The PVC needle head of a plate washer has two long bores, open at both ends. Each of the four mouths needs a removable closure, which makes 6,000 a year.

Depths are from the end face:
- An O-ring seat, 8.4 mm across and 0.8 deep, holds a 6 x 1 mm ring, which the closure must squeeze.
- A 6.6 mm relief follows to 2 mm, and an M6 thread to 15 mm.
- A side port opens into the bore from 16 mm on and must stay free.
- Little liquid may stand in the closed mouth.
- The next mouth's axis is 10.2 mm away, the block's nearest edge 5 mm.
- Pressure inside reaches 1 bar.
- Buffer salts, detergent and ethanol wet the closure, at 15 to 35 °C.
- It is turned with a plain screwdriver.

Pressure asks little here: 0.1 MPa on the 8.4 mm seat pushes with 5.5 N. Sealing and space set the sizes, so a plastic screw will do. It is turned from PVC, like the head around it, and the slot is milled afterwards.

The head is 9.5 mm across. That covers the O-ring seat with 0.55 mm to spare all round, so the head lands on the end face and the seat's depth sets the squeeze, 1 mm down to 0.8. Two neighbouring heads still clear each other by 0.7 mm, and neither stands out past the block.

The shank is 14 mm long. It nearly fills the threaded hole, where liquid would otherwise stand, and ends 2 mm short of the side port. Its thread starts 1 mm under the head, within the relief, and a 0.5 mm chamfer leads it in.

The slot, 1.5 mm wide and 1.8 deep, leaves 2.2 mm of the 4 mm head beneath it.

The model, in build123d:

```python
"""Bore plug."""

from build123d import *

CUT = Mode.SUBTRACT
PLUG_L = 14
PLUG = [(0, -PLUG_L), (2.5, -PLUG_L), (3, 0.5 - PLUG_L), (3, 0), (4.75, 0), (4.75, 4), (0, 4)]
PLUG_SLOT = 1.5, 1.8


def about(middle, size):
    return middle - size / 2, middle + size / 2


def block(x, y, z, r=0, taper=0):
    """A block between limits, x and y taken at z[0]. It narrows toward z[1], which may lie below."""
    with BuildPart() as solid:
        with BuildSketch():
            RectangleRounded(x[1] - x[0], y[1] - y[0], r) if r else Rectangle(x[1] - x[0], y[1] - y[0])
        extrude(amount=abs(z[1] - z[0]), taper=taper)
    return Location((sum(x) / 2, sum(y) / 2, z[0]), (180 * (z[1] < z[0]), 0, 0)) * solid.part


def turned(profile):
    with BuildPart() as solid:
        with BuildSketch(Plane.XZ):
            Polygon(*profile, align=None)
        revolve(axis=Axis.Z)
    return solid.part


with BuildPart() as plug:
    add(turned(PLUG))
    add(block((-6, 6), about(0, PLUG_SLOT[0]), (PLUG[-1][1], PLUG[-1][1] - PLUG_SLOT[1])), mode=CUT)

result = plug.part
```
